One finger of a two-finger gripper has to measure the grip. Datum: y = 0 is the gripping face, and z runs toward the tip.
- It rides on a rack's neck: x 7.25 to 12.3, y 9 to 19, up to z = 130.5. A 2.9 × 16 tapping screw crosses the neck along x at y 14, z 126.
- It slides over a lid whose front is z = 121.
- When closed, a Ø5 motor shaft ends at z = 129 on x 0, y −0.5.
- Force sensor: Ø18.3 film, 0.45 thick, centred at z = 150. Its 7 mm tail passes to the back at z = 135.5.
- Over the film goes a rigid pad 30 × 26 × 1.2 with a 0.4 mm puck. The pad must stand proud of the face.
- The Ø3 lead is tied to the +x edge at z = 146.
- Grip 17 N; tip within z = 175.
- Ten a year.

The pad must take the whole grip, so the recess depth comes first. Film, puck and pad add up to 2.05 mm; a recess of 1.4 mm leaves the pad 0.65 mm proud. A slot 8 × 2 mm lets the tail through to the back.

The finger is a wedge 43 mm wide, 14 mm thick at the root and 5 mm at the tip, hollowed from behind to a web of about 4 mm with rims. Under the recess 2.6 mm remains. With 17 N at the pad's far edge the bending stress there is about 11 MPa without counting the rims, and less with them.

PETG bears that if the layers run the right way, so the finger is printed lying on its side and bends along them. Its carriage fits round the rack's neck with 0.1 mm a side and clears the lid by 0.4 mm. The neck's screw seats its head, about Ø5.6, on the carriage's side at x = 15. The wedge's root starts 2 mm from the screw's axis and would stand 0.8 mm in the head's way, so it has a Ø6.2 relief on that axis, from x = 15 out through the +x edge, which lets the driver in too. A Ø6 pocket clears the motor shaft. A bar in the +x edge takes the lead's tie. Two small holes pass through the tip, and the other edge has a sunk panel.

The part in OpenSCAD (millimetres):

```openscad
// Sensor finger.

$fn = 96;
eps = 0.01;

PUSH = 0.2;
SLIDE = 0.6;
PILOT_29 = 2.5;
CLEAR_29 = 3.2;
HEAD_ROOM_29 = 6.2;
SHAFT = 5;
SHAFT_LENGTH = 24;
TIE_STRAP = [1, 2.5];
TIE_BAR = 1.9;
TIE_WINDOW = [4.2, 3.5];
CABLE_TIE = 6.2;  // inside diameter
GRIPPER_FACE = 105;
LID_FRONT = 121;
JAW_OPEN = 46.5;  // each finger from the middle
JAW_TRAVEL = 46;
RACK_BACK = 12.3;
NECK_Y = [9, 19];
NECK_TOP = 130.5;
FINGER_PIN_Z = 126;
RACK_MODULE = 1;
PINION_TEETH = 12;
PINION_R = RACK_MODULE * PINION_TEETH / 2;
RACK_ROOT = PINION_R + 1.25 * RACK_MODULE;
FINGER_H = 43;
FINGER_ROOT = 128;
FINGER_TIP = 168;
ROOT_T = 14;
TIP_T = 5;
FINGER_FRAME = 3;
FINGER_WEB = 4;
CARRIAGE = [30, 6, 22, 134];  // height, from y, to y, to z
FINGER_PANEL = [[2.5, 129.5], [12.5, 129.5], [12.5, 133], [3.5, 158], [2.5, 158]];
PANEL_DEPTH = 0.8;  // sunk in its edges
TIP_HOLE_AT = [18, 164.5];
TIP_HOLE = 2;
TIP_SINK = [4, 4.5];  // diameter, floor
SENSOR_Z = 150;
TAIL_W = 7;
TAIL_Z = 135.5;
PAD = [30, 1.2, 26];
PAD_RECESS = 1.4;
FINGER_TIE = [7, 146];
TIP_CHAMFER = 0.8;

module block(xs, ys, zs) {
    translate([min(xs), min(ys), min(zs)])
        cube([abs(xs[1] - xs[0]), abs(ys[1] - ys[0]), abs(zs[1] - zs[0])]);
}

// A YZ outline, extruded along x.
module prism_x(outline, start, end) {
    translate([min(start, end), 0, 0])
        rotate([90, 0, 90])
            linear_extrude(abs(end - start))
                polygon(outline);
}

module hole_x(d, start, end, y, z) {
    translate([start, y, z])
        rotate([0, 90, 0])
            cylinder(d = d, h = end - start);
}

module hole_y(d, start, end, x, z) {
    translate([x, start, z])
        rotate([-90, 0, 0])
            cylinder(d = d, h = end - start);
}

// A window in the wall, with a half-round bar across it.
module tie_anchor() {
    r = CABLE_TIE / 2;
    depth = TIE_WINDOW[0];
    width = TIE_WINDOW[1];
    translate([0, 0, -width / 2])
        linear_extrude(width)
            difference() {
                square([2 * depth, 2 * (r + TIE_STRAP[0] + 1)], center = true);
                translate([r - TIE_BAR, 0])
                    circle(r - 0.05);
            }
}

// A wedge with a pocket in its back, on a carriage that a screw pins to the rack's neck.
module finger(panels) {
    height = CARRIAGE[0];
    near = CARRIAGE[1];
    far = CARRIAGE[2];
    top = CARRIAGE[3];
    frame = FINGER_H / 2 - FINGER_FRAME;
    neck_mid = (NECK_Y[0] + NECK_Y[1]) / 2;

    slope = [ROOT_T - TIP_T, top - FINGER_TIP];
    wedge = [
        [0, FINGER_ROOT],
        [ROOT_T, FINGER_ROOT],
        [ROOT_T, top],
        [TIP_T, FINGER_TIP] + TIP_CHAMFER * slope / norm(slope),
        [TIP_T - TIP_CHAMFER, FINGER_TIP],
        [TIP_CHAMFER, FINGER_TIP],
        [0, FINGER_TIP - TIP_CHAMFER]
    ];

    difference() {
        union() {
            prism_x(wedge, -FINGER_H / 2, FINGER_H / 2);
            block([-height / 2, height / 2], [near, far], [LID_FRONT + 0.4, top]);
        }
        block([-frame, frame], [FINGER_WEB + 1, far + 1], [top, FINGER_TIP - FINGER_FRAME]);
        block([2 - frame, frame - 2], [FINGER_WEB, far + 1], [top, FINGER_TIP - FINGER_FRAME - 2]);
        for (side = [1, -1])
            block([side * (frame - 2), side * FINGER_H], [5, 11], [FINGER_ROOT + 2, FINGER_ROOT + 4.5]);
        for (side = panels)
            prism_x(FINGER_PANEL, side * (FINGER_H / 2 - PANEL_DEPTH), side * FINGER_H);
        block([RACK_ROOT - PUSH / 2, RACK_BACK + PUSH / 2],
              [NECK_Y[0] - PUSH / 2, NECK_Y[1] + PUSH / 2],
              [LID_FRONT, NECK_TOP]);
        // clears the motor's shaft
        translate([0, JAW_TRAVEL - JAW_OPEN, FINGER_ROOT - eps])
            cylinder(d = SHAFT + 1, h = GRIPPER_FACE + SHAFT_LENGTH + 0.6 - FINGER_ROOT + eps);
        hole_x(CLEAR_29, RACK_ROOT, height / 2 + eps, neck_mid, FINGER_PIN_Z);
        // lets the screw's head and the driver past the root
        hole_x(HEAD_ROOM_29, height / 2, FINGER_H, neck_mid, FINGER_PIN_Z);
        hole_x(PILOT_29, -3, RACK_ROOT + eps, neck_mid, FINGER_PIN_Z);
    }
}

module sensing() {
    w = PAD[0] / 2 + SLIDE / 2;
    h = PAD[2] / 2 + SLIDE / 2;
    tail = TAIL_W / 2 + 0.5;

    difference() {
        finger([-1]);  // the other edge holds the lead's tie
        for (side = [1, -1]) {
            hole_y(TIP_HOLE, -eps, ROOT_T, side * TIP_HOLE_AT[0], TIP_HOLE_AT[1]);
            hole_y(TIP_SINK[0], TIP_SINK[1], ROOT_T, side * TIP_HOLE_AT[0], TIP_HOLE_AT[1]);
        }
        block([-w, w], [-eps, PAD_RECESS], [SENSOR_Z - h, SENSOR_Z + h]);
        block([-tail, tail], [-eps, PAD_RECESS], [TAIL_Z - 1, SENSOR_Z]);
        block([-tail, tail], [-eps, ROOT_T], [TAIL_Z - 1, TAIL_Z + 1]);
        translate([FINGER_H / 2, FINGER_TIE[0], FINGER_TIE[1]])
            tie_anchor();
    }
}

sensing();
```
